Standing on a robot's turntable, this part carries the whole arm at one side of its shoulder joint. From the shoulder's axis and the plane of the joint's 109.85 mm flange, the turntable's face lies 182 mm below, with four M10 screws coming up at ±38 and ±75 mm and two 10 mm dowels at ±56.5 mm, all 20 mm behind the plane; the flange has eight M10 threads at 41 mm radius, 20° either side of the diagonals, and four 10 mm dowels on the diagonals at 43 mm, and a cover of 98 mm radius turns 14 mm in front. It passes 3,300 N m about the axis, leads three cables up to 6.4 mm thick from below to a slip ring in the flange's 46 mm recess, and holds two 12 x 24 x 6 mm strain gauges that must read tipping moment but not sideways bending. A 3.04 mm cover closes its outer face, held by eight M4 screws at ±24 and ±68 mm, 80 and 150 mm below the axis; 50 posts are needed a year.

The moment acts in the plane of the post, so a wide plate suits it. I mill it from 7075, 40 mm thick, 190 mm wide at the foot, with a 70 mm radius round the joint. The wide foot keeps the outermost M10 at about 11 kN.

A 3 mm lip centres the flange and still clears the turning cover by 11 mm. The flange screws are sunk 22 mm, which leaves 18 mm under their heads.

Cables run up a 16 mm groove, 24 mm deep, in the outer face. Two pockets in the inner face take out weight near the middle, where bending strains it least. The gauges sit in pockets near the two edges, 73 mm from the middle, where tipping strains the metal most. Their floors lie 22 mm from the flange plane, close to the section's neutral plane for sideways bending. Stress at the plate's edges beside them is about 26 MPa at full moment, so the post is stiff rather than highly loaded.

The part in build123d (millimetres):

```python
"""Shoulder post."""

import math
from functools import cache
from types import SimpleNamespace as Sizes
from build123d import *

PIN_FIT = 0.02  # a dowel's hole is reamed so much smaller on one side of a joint, and larger on the other
CLEAR = {3: 3.4, 4: 4.5, 5: 5.5, 6: 6.6, 8: 9, 10: 11, 12: 13.5}  # ISO 273 medium
CAP_HEAD = {3: 5.5, 4: 7, 5: 8.5, 6: 10, 8: 13, 10: 16, 12: 18}
POCKET_R = 5
TURRET_Z = 234
SHOULDER_Z = 523
TABLE_T = 20
POST_T = 40
POST_FOOT = 95
POST_TOP_R = 70
POST_SCREW_X = (-75, -38, 38, 75)
POST_DOWEL_X = (-56.5, 56.5)
LOAD_SENSOR_X = (-73, 73)
LOAD_SENSOR_Y = -118
FLANGE_D, OUTPUT_T, OUTPUT_SCREW_R = 110, 12, 41  # the main joints' output flange, 8 x M10
COVER_T = 8
MAIN_DOWELS = (10, 24, 43, 4, 45)
DOWEL_HOLE = MAIN_DOWELS[1] / 2 + 2
MAIN = Sizes(name="Main", r=98, half=65, offset=85, back=147, corner=25, chamber=84, mouth=78, cap_r=94, cap_t=10, cap_screw=(6, 87, 6, 0), dry=53.5, room=74, floor=69,
             shaft=56, bore=32, land=70, hub=46.5, tail=59, bearing=(75, 105, 20), seal=(70, 90, 7), inner_seal=(40, 62, 8), splines=(8, 10, 5), teeth=41, wheel=(62.2, 34),
             worm_d=45.2, worm_collar=30, worm_bore=47, worm_seat=62, worm_bearing=(25, 52, 19.25), worm_end=22, worm_seal=(22, 42, 7), plug=(40, 8, 33, 6, 8), way=(12, 43, 24, 123),
             relief=(25, 44, 14, 158), plate=(124, 152, 12), bolts=(8, 66, (-10.5, 10.5)), tube=(115, 99), motor=(80, 85, 125, 38, 18), motor_screw=(6, 34))
STAND_OFF = 4


def polar(r, angle, at=(0, 0)):
    return at[0] + r * math.cos(math.radians(angle)), at[1] + r * math.sin(math.radians(angle))


def circle_of(r, count, start=0, at=(0, 0)):
    return [polar(r, start + k * 360 / count, at) for k in range(count)]


def frame(origin, z, x=None):
    """A place whose z, and x if it is given, point as named."""
    return Plane(origin, x_dir=x or ((0, 1, 0) if abs(z[0]) > 0.9 else (1, 0, 0)), z_dir=z).location


def up(z):
    return frame((0, 0, z), (0, 0, 1))


def down(z):
    return frame((0, 0, z), (0, 0, -1))


def on(way, points):
    """Places at the given points, all looking the same way."""
    return [frame(p, way) for p in points]


def above(z, points):
    return on((0, 0, 1), [(x, y, z) for x, y in points])


def outline(*points, plane=Plane.XY):
    """A polygon, with a third number for a radius at that corner."""
    with BuildSketch(plane) as shape:
        with BuildLine():
            Polyline(*[p[:2] for p in points], close=True)
        make_face()
        for p in points:
            if len(p) > 2:
                fillet(shape.vertices().sort_by_distance((p[0], p[1], 0))[0], p[2])
    return shape.sketch


def peg(places, d, length, mode=Mode.ADD):
    """Round bodies that reach from each place along its -z."""
    with Locations(*places):
        Cylinder(d / 2, length, align=(Align.CENTER, Align.CENTER, Align.MAX), mode=mode)


def bore(places, d, depth, lead_in=0):
    peg(places, d, depth, Mode.SUBTRACT)
    if lead_in:
        with Locations(*places):
            Cone(d / 2, d / 2 + lead_in, lead_in, align=(Align.CENTER, Align.CENTER, Align.MAX), mode=Mode.SUBTRACT)


def tapped(places, m, depth):
    bore(places, m, depth)


def clearance(places, m, depth, head=0):
    """Screw holes; head: the depth of a counterbore."""
    bore(places, CLEAR[m], depth)
    if head:
        bore(places, CAP_HEAD[m] + 1, head)


def pocket(place, length, width, depth, r):
    with BuildSketch(Plane(place)) as shape:
        SlotOverall(length, width) if 2 * r >= width else RectangleRounded(length, width, r)
    extrude(shape.sketch, amount=-depth, mode=Mode.SUBTRACT)


def dowel_spots(dowels):
    return circle_of(*dowels[2:])


def output_face(j):
    return j.half + COVER_T + 2 + OUTPUT_T if j is MAIN else j.half + STAND_OFF


OUTPUT_SPOTS = [polar(OUTPUT_SCREW_R, angle + aside) for angle in range(45, 360, 90) for aside in (-20, 20)]
TABLE_Z = TURRET_Z + output_face(MAIN)
POST_H = SHOULDER_Z - TABLE_Z - TABLE_T
FLANGE_PILOT, CABLE_WAY, POST_COVER_SCREWS = 3, 16, [(x, y) for x in (-68, -24, 24, 68) for y in (-150, -80)]
SENSOR_POCKET, SENSOR_GROOVE = (16, 36, 18), (6, 5)  # the pockets' floors lie in the plane that sideways bending doesn't strain


@cache
def make_shoulder_post():
    """The shoulder's axis is the z axis, y points up, and the flange's plane is z = 0; the outer face is at z = 40."""
    with BuildPart() as post:
        with BuildSketch():
            flank = polar(POST_TOP_R, 10)
            add(outline((-POST_FOOT, -POST_H), (POST_FOOT, -POST_H), (POST_FOOT, 30 - POST_H, 30), flank, (-flank[0], flank[1]), (-POST_FOOT, 30 - POST_H, 30)))
            Circle(POST_TOP_R)
        extrude(amount=POST_T)
        peg([up(0)], FLANGE_D + 14, FLANGE_PILOT)
        bore([down(-FLANGE_PILOT)], FLANGE_D, FLANGE_PILOT, lead_in=0.5)
        bore([up(POST_T)], MAIN.bore, POST_T)
        clearance(above(POST_T, OUTPUT_SPOTS), 10, POST_T, head=22)
        bore(above(POST_T, dowel_spots(MAIN_DOWELS)), MAIN_DOWELS[0] + PIN_FIT, POST_T)
        pocket(frame((0, -POST_H / 2 - 5, POST_T), (0, 0, 1), (0, 1, 0)), POST_H + 30, CABLE_WAY, 24, CABLE_WAY / 2)
        for x in (-38, 38):
            pocket(frame((x, -108, 0), (0, 0, -1)), 48, 58, POST_T - 16, 10)
        tapped(above(POST_T, POST_COVER_SCREWS), 4, 9)
        tapped(on((0, -1, 0), [(x, -POST_H, POST_T / 2) for x in POST_SCREW_X]), 10, 24)
        bore(on((0, -1, 0), [(x, -POST_H, POST_T / 2) for x in POST_DOWEL_X]), MAIN_DOWELS[0] + PIN_FIT, DOWEL_HOLE)
        for x in LOAD_SENSOR_X:
            pocket(frame((x, LOAD_SENSOR_Y, POST_T), (0, 0, 1)), *SENSOR_POCKET, POCKET_R)
        pocket(frame((0, LOAD_SENSOR_Y, POST_T), (0, 0, 1)), 2 * LOAD_SENSOR_X[1], *SENSOR_GROOVE, SENSOR_GROOVE[0] / 2)
    return post.part


result = make_shoulder_post()
```
